This piece joins two neighbouring AA cells in series at one end of a toy's battery bay. Datum: the corner where bay floor and end wall meet, midway between the cells. The cells' axes are 7.3 mm to each side and 7.5 mm above the floor. One cell shows its plus pip. Beside that pip stand two plastic shoulders, their inner faces 3.05 mm from the cell's axis and their tops 10.3 mm above the floor; the contact has to leave them clear. The other cell rests on a coil spring, 5.4 mm across, soldered to the contact, which presses with about 6 N. The floor is 1.25 mm thick and has a slot of 2.2 × 0.6 mm against the wall under each cell, with 2 mm free below. The bay is 15.2 mm high. At one of its ends, an opening for a hook of the door goes through the end wall over its full height, from 1.9 mm on the plus pip's side of the datum to 3.5 mm on the spring's side. Current is 0.26 A; in a fault it can stay just under 1.5 A, where the toy's fuse is sure to trip. 400,000 a year.

The end wall backs both legs, which take the push of the cells, so the contact can be a flat plate, and the spring supplies all the movement. Only the link crosses the opening for the door's hook, and nothing presses on it there. I stamp it from 0.4 mm DC01 steel and nickel it, which keeps it bright and lets it take solder.

The shoulders set the outline. Each leg is 5.8 mm wide, to pass between them. The link that joins the legs runs above them, from 10.6 to 13.2 mm over the floor. Its 2.6 × 0.4 mm section is ample for 1.5 A.

A 2 mm lug under each leg goes through its slot and is folded over behind the floor by 1.5 mm, so there is no screw or glue. Both legs are the same, so the piece fits either end of a bay and the spring may go on either leg.

The model, in CadQuery:

```python
"""Bridge contact."""

import cadquery as cq

CELL_PITCH = 14.6
BAY_WALL = 1.25
CONTACT_T, CONTACT_W, CONTACT_H, CONTACT_LINK_W = 0.4, 5.8, 13.2, 2.6
LUG_W, LUG_FOLD = 2, 1.5  # folded over behind the bay's floor
LUG_X = [-CELL_PITCH / 2, CELL_PITCH / 2]
LUG_BEND = BAY_WALL + 0.02

# two legs and a link above, standing on y = 0
link_y = CONTACT_H - CONTACT_LINK_W
gap = (
    cq.Workplane("XY")
    .center(0, link_y / 2)
    .rect(CELL_PITCH - CONTACT_W, link_y)
    .extrude(CONTACT_T)
    .edges("|Z and >Y")
    .fillet(0.3)
)
plate = (
    cq.Workplane("XY")
    .center(0, CONTACT_H / 2)
    .rect(CELL_PITCH + CONTACT_W, CONTACT_H)
    .extrude(CONTACT_T)
    .cut(gap)
    .edges("|Z and >Y")
    .fillet(1.5)
    .edges("|Z and <Y")
    .fillet(0.4)
)

# a folded lug on each leg
back, top = -LUG_BEND - CONTACT_T, CONTACT_T + LUG_FOLD
for x in LUG_X:
    lug = (
        cq.Workplane("YZ", origin=(x - LUG_W / 2, 0, 0))
        .moveTo(0, 0)
        .lineTo(back + 0.4, 0)
        .tangentArcPoint((back, 0.4), relative=False)
        .lineTo(back, top)
        .lineTo(-LUG_BEND, top)
        .lineTo(-LUG_BEND, CONTACT_T)
        .lineTo(0, CONTACT_T)
        .close()
        .extrude(LUG_W)
    )
    plate = plate.union(lug)

result = plate
```
